A footplate has to stand clear of the upright that swings beside it, and this piece fills the gap between the plate and the hinge's pulley. From the hinge axis and the pulley's middle plane, the pulley's face is at 4 mm and the plate's at 14 mm; two 7 mm sleeves cross at 18 mm fore and aft and 11.5 mm down, clamped with about 3.5 kN each; the plate ends 2 mm below the axis, and a cable adjuster needs everything from 24 mm below. The upright, 20 mm wide with its end 13 mm below the axis and rounded at 2 mm, swings 60 degrees one way and 25 the other through the same space. Foot roll reaches 20 N m on stairs, in sweat, and 100 pieces a year are required.

Roll tries to pry the joint open, so the spacer needs as much height of face as the swing allows. Its outline is a ring segment between 16.5 and 27 mm radius, from 2 to 20 mm below the hinge. The upright's rounded corner sweeps 15.6 mm, so 0.9 mm stays free; at 60 degrees its side passes the pad's upper corner by 0.4 mm.

With 7 kN of clamp load on pads 18 mm high, the faces stay shut to about 21 N m (7 kN x 18 / 6). That is only just above 20, and wants a test. A narrow tie joins the pads into one block, so both are faced together to 10 mm and the plate sits true.

It is milled in 7075, with outline and 7.1 mm sleeve holes in one set-up, corners rounded at 1.7 mm, and anodised against sweat.

The part in CadQuery (millimetres):

```python
"""Footplate spacer. Holds the footplate clear of the upright, and takes the foot's roll on its whole face. The hinge axis is x = y = 0, with x forward and y up; z runs from the plate's face at 0 to the pulley's face at 10."""

import cadquery as cq

PULLEY_T = 8
CUTTER_R = 1.7
BOLT_X = 18
BOLT_Z = -11.5
PILOT_D = 7.1
SIDE_TAB_TOP = -2
SIDE_TAB_Y = 14
SPACER_IN, SPACER_OUT, SPACER_FOOT = 16.5, 27, -20  # one block, round the swing of the upright's foot
SPACER_L = SIDE_TAB_Y - PULLEY_T / 2


def span(x0, x1, y0, y1, height):
    """A rectangular block between its limits."""
    return (
        cq.Workplane("XY")
        .center((x0 + x1) / 2, (y0 + y1) / 2)
        .rect(x1 - x0, y1 - y0)
        .extrude(height)
    )


BOLTS = [(-BOLT_X, BOLT_Z), (BOLT_X, BOLT_Z)]

# Two pads that back the pulley's bosses and rim, and a tie between them.
part = (
    cq.Workplane("XY")
    .circle(SPACER_OUT)
    .circle(SPACER_IN)
    .extrude(SPACER_L)
    .intersect(span(-SPACER_OUT, SPACER_OUT, SPACER_FOOT, SIDE_TAB_TOP, SPACER_L))
    .edges("|Z")
    .fillet(CUTTER_R)
)

result = (
    part.faces(">Z")
    .workplane(origin=(0, 0, SPACER_L))
    .pushPoints(BOLTS)
    .hole(PILOT_D)
)
```
